We need the top of a welding positioner's base, 60 a year. It closes the space between two upright side plates and ties them together, as one of them takes 7.3 kN from the tilt gear.

Measure from the top rear edge of the rear wall. That wall is 12 mm thick and reaches full height. The side plates stand 428 mm apart, also to full height. The front wall is 12 mm thick; its front face is 230 mm forward and its top edge 60 mm down, and the gap above it must be closed too. All these are mild steel.

A 1/2-13 square nut sits on top, on the centre line, 26 mm forward; a bolt through it must be able to pass below. Expect spatter, dropped tools and now and then a 100 kg man standing on it.

The part has to close two faces, the top and the 60 mm above the front wall. I make both from one S235 plate, laser cut and bent once, which saves a corner weld along the front edge.

- The plate is 428 mm wide, so it butts against both side plates and is welded there.
- The top starts 12 mm forward, against the rear wall. The lip's outer face is at 230 mm, flush with the front wall, and its lower edge meets that wall at 60 mm.
- Thickness is 8 mm. A 100 kg man in the middle gives 981 N × 428 / 4 = 105 N m. Held at the two sides only, and less the bolt hole, the plate sees about 48 MPa.
- The inside bend radius is 10 mm, a little more than the thickness.
- A 14 mm hole under the nut lets a 12.7 mm bolt through.

CAD program (build123d, mm):

```python
"""Deck. Deck and front lip in one; z runs down from the deck's top, x forward from the rear wall's back."""

from build123d import *

SIDE_T, SIDE_IN = 12, 214
REAR_X = -602
DECK_L, DECK_T, DECK_R, DECK_LIP, WALL_INSET = 230, 8, 10, 60, 2
WALL_X = REAR_X + WALL_INSET
DECK_NUT_X = -574
DECK_HOLE_D = 14


def bent_strip(points, thickness, radius, plane=Plane.XZ):
    """The section of bent sheet, from the corners of its middle line."""
    with BuildSketch(plane) as section:
        with BuildLine():
            FilletPolyline(points, radius=radius + thickness / 2)
        trace(line_width=thickness)
    return section.sketch


front, mid = DECK_L - DECK_T / 2, DECK_T / 2
with BuildPart() as deck:
    extrude(bent_strip([(SIDE_T, mid), (front, mid), (front, DECK_LIP)], DECK_T, DECK_R), SIDE_IN, both=True)
    with Locations((DECK_NUT_X - WALL_X, 0)):
        Hole(DECK_HOLE_D / 2)

result = deck.part
```
